On each side of the robot's turning shoulder there is a small boss where a user may screw on a light fitting of his own. The boss is soft cast aluminium, and it needs a hard, clean face that survives fittings being put on and taken off.

The boss ends in a flat oval of 45.4 x 22.4 mm. From its centre, M5 threads lie at -13, 0 and +13 mm along the long axis. The middle one must stay free for the user. A plastic cover surrounds the boss with an oval opening of 47.4 x 24.4 mm, and the piece must not touch it.

The air is dry, but hands touch this spot and any paint would soon be scratched off. Two per robot, so 3,000 a year.

Paint won't last under fittings, and bare carbon steel would rust from hands. I take 304 stainless sheet, laser cut, tumbled and passivated, so the face needs no coating.

At 2 mm it is stiff enough, since it lies flat on the boss and is only squeezed. The outline is 46 x 23 mm, which overlaps the boss by 0.3 mm at the ends of both axes and still leaves 0.7 mm to the cover's opening. I draw the oval from four arcs, flanks of about R37 and ends of R6.9, which stay inside that opening everywhere.

Three equal 5.5 mm holes match the threads. The outer two take the plate's own M5 screws, and the middle one gives the user his thread. The plate is symmetrical, so it fits either side of the robot and either way round.

The model, in OpenSCAD:

```openscad
// Oval plate.

$fn = 96;

CLEARANCE = 5.5; // M5
OVAL_SIZE = [23, 11.5];
OVAL_THICK = 2;
OVAL_PITCH = 13;
eps = 0.01;

length = OVAL_SIZE[0];
height = OVAL_SIZE[1];
tip = 0.6 * height; // an oval of four arcs
flank = (pow(length - tip, 2) + pow(height, 2) - pow(tip, 2)) / (2 * (height - tip));

module oval() {
    offset(r = tip)
        intersection() {
            translate([0, height - flank]) circle(flank - tip, $fn = 360);
            translate([0, flank - height]) circle(flank - tip, $fn = 360);
        }
}

module pierce(points, d) {
    for (p = points)
        translate([p[0], p[1], -eps])
            cylinder(d = d, h = OVAL_THICK + 2 * eps);
}

difference() {
    linear_extrude(OVAL_THICK) oval();
    pierce([for (i = [-1:1]) [i * OVAL_PITCH, 0]], CLEARANCE);
}
```
